- Two handwheel screws set the height and tilt of a saw blade. When a small knob on the wheel is tightened, this part passes its push from the wheel's hub to the screw's swivel bearing, so that friction holds the setting.
- Datum: the bearing's flat brass face, at least 32 mm square, across the screw's axis.
- A thrust collar, 21 mm in diameter and 10 mm long, is pinned to the screw and stands on this face. The push must not pass through it.
- The screw's journal is 14.96 mm in diameter and ends at 36 mm. The hub, 30 mm in diameter, has its back face at 36.5 mm and can slide.
- With the knob slack, the bearing must not be pinched.
- Load: about 1 kN, from 1.2 N m on an M6 thread.
- Room: a pointer passes 14.5 mm from the axis.
- Wood dust, indoors. 1200 a year.

The push has to get past a collar that is fixed to the screw, so the sleeve ends in a cup that goes over it. The cup is 21.6 mm wide and 11 mm deep, which leaves 0.3 mm round the collar and 1 mm beyond it. Only the cup's rim meets the brass.

All its surfaces are round about one axis, so it is turned from free-cutting steel, drilled through and parted off, and the cup is bored from the other end. It is then blackened.

The cup's outside is 27 mm, which passes the pointer with 1 mm to spare. Its chamfered rim has about 165 mm² of contact, so 1 kN presses on the brass with 6 MPa. Behind the cup the sleeve narrows to 22 mm. A floor 4 mm thick carries the push outwards from this tube to the cup's wall.

The bore of 15.2 mm runs freely on the journal. The length of 36.45 mm leaves 0.05 mm of play when the knob is slack.

The part in FreeCAD (millimetres):

```python
"""Lock sleeve. z = 0 is the middle of the swivel bearing, 15.5 behind its brass face, and z runs towards the handwheel."""

import FreeCAD as App
import Part
from FreeCAD import Vector

THRUST_FACE = 15.5
WHEEL_HUB = (52, 100)
THRUST_D = 21
THRUST_L = 10


def turned(profile):
    """Revolves corners (radius, z) about an upright axis."""
    points = [Vector(r, 0, z) for r, z in profile]
    face = Part.Face(Part.makePolygon(points + [points[0]]))
    return face.revolve(Vector(0, 0, 0), Vector(0, 0, 1), 360)


def make_lock_sleeve():
    """The lock knob presses it, by the handwheel's hub, on the swivel, which is then squeezed against the screw's shoulder."""
    start = THRUST_FACE + 0.05
    shoulder = start + THRUST_L + 5
    seat = start + THRUST_L + 1
    end = WHEEL_HUB[0]
    flange, neck, bore = 27 / 2, 22 / 2, 15.2 / 2
    pocket = (THRUST_D + 0.6) / 2
    edge = 0.5
    return turned([
        (pocket, start),
        (flange - edge, start),
        (flange, start + edge),
        (flange, shoulder - edge),
        (flange - edge, shoulder),
        (neck, shoulder),
        (neck, end - edge),
        (neck - edge, end),
        (bore + edge, end),
        (bore, end - edge),
        (bore, seat),
        (pocket, seat),
    ])


result = make_lock_sleeve()
Part.show(result)
```
